- Function: turn the tightening of a gland nut into an even radial squeeze on a rubber sleeve round a solar cable.
- Datum: z = 0 at the tight nut's front face; the cable leaves toward -z.
- Front: it bears on the housing's end at z = -8. Two opposite lugs there, 2 mm wide and 0.8 mm long, are provided against turning.
- Inside: a rubber sleeve 9.8 mm across, reaching z = -17.
- Outside: the nut, with a 15° cone (half angle) that narrows toward the rear. When tight, it is 10.0 mm across at z = -16.3 and 13.4 mm at z = -10.
- The sleeve must be closed to about 7.8 mm at its rear end.
- The cable may be pulled with 80 N.
- Outdoors, -40 to +85 °C. One million needed a year.

An even squeeze needs many separate fingers that bend without breaking. The crown is injection moulded in polyamide 6, with its slots along the pull so that nothing is undercut.

A ring 13 mm across and 2 mm long bears on the housing. Two notches, 2.3 mm wide, take the lugs. Without them the nut would turn the crown and twist the rubber.

From the ring grow 12 fingers, 7 mm long and 1.1 mm thick. Free, they are 11.6 mm across where the cone bears, so it bends each in by 0.8 mm, and the tip bore closes from 9.4 to 7.8 mm. The slots narrow from about 0.7 to 0.3 mm at the tips, so the fingers don't jam against each other. The root strains by about 1.5 x 1.1 x 0.8 / 6.3² = 3.3%, normally once.

A cable pull draws the fingers further into the cone and tightens the grip.

The part in build123d (millimetres):

```python
"""Clamping crown. Drawn free: the nut's cone bends the fingers in by 0.8, to a bore of 7.8."""

from build123d import *

DRAFT, BORE_DRAFT = 1, 0.5
STUB_L = 8
LUG_W, LUG_L = 2, 0.8  # two lugs keep the crown from turning with the nut
NUT_CONE_Z = -16.3
CROWN_D, CROWN_ID, CROWN_RING, CROWN_L = 13, 9.9, 2, 9
FINGERS, FINGER_T, FINGER_GAP, FINGER_ID = 12, 1.1, 0.6, (9.6, 9.4)  # free bore at root and tip
CROWN_TIP_Z = -STUB_L - CROWN_L


def turned(*points):
    """A solid of revolution about Z through (radius, z) points."""
    with BuildPart() as part:
        with BuildSketch(Plane.XZ):
            Polygon(*points, align=None)
        revolve(axis=Axis.Z)
    return part.part


def crown_bore():
    """The bore, and two notches for the housing's lugs."""
    with BuildPart() as bore:
        add(turned((0, -STUB_L), (CROWN_ID / 2, -STUB_L), (FINGER_ID[0] / 2, -STUB_L - CROWN_RING), (FINGER_ID[1] / 2, CROWN_TIP_Z), (0, CROWN_TIP_Z)))
        with BuildSketch(Plane.XY.offset(-STUB_L)):
            Rectangle(LUG_W + 0.3, CROWN_D + 1)
        extrude(amount=-LUG_L - 0.1, taper=3 * DRAFT)
    return bore.part


root, tip, r = -STUB_L - CROWN_RING, CROWN_TIP_Z, FINGER_ID[1] / 2 + FINGER_T
with BuildPart() as part:
    add(turned((0, -STUB_L), (CROWN_D / 2, -STUB_L), (CROWN_D / 2, root + 0.5), (FINGER_ID[0] / 2 + FINGER_T, root), (r, NUT_CONE_Z), (r - 0.3, tip), (0, tip)))
    with BuildSketch(Plane.XY.offset(root)), PolarLocations(r - FINGER_T / 2, FINGERS, start_angle=180 / FINGERS):
        Rectangle(2.4, FINGER_GAP)
    extrude(amount=tip - root, taper=-BORE_DRAFT, mode=Mode.SUBTRACT)
    add(crown_bore(), mode=Mode.SUBTRACT)

result = part.part
```
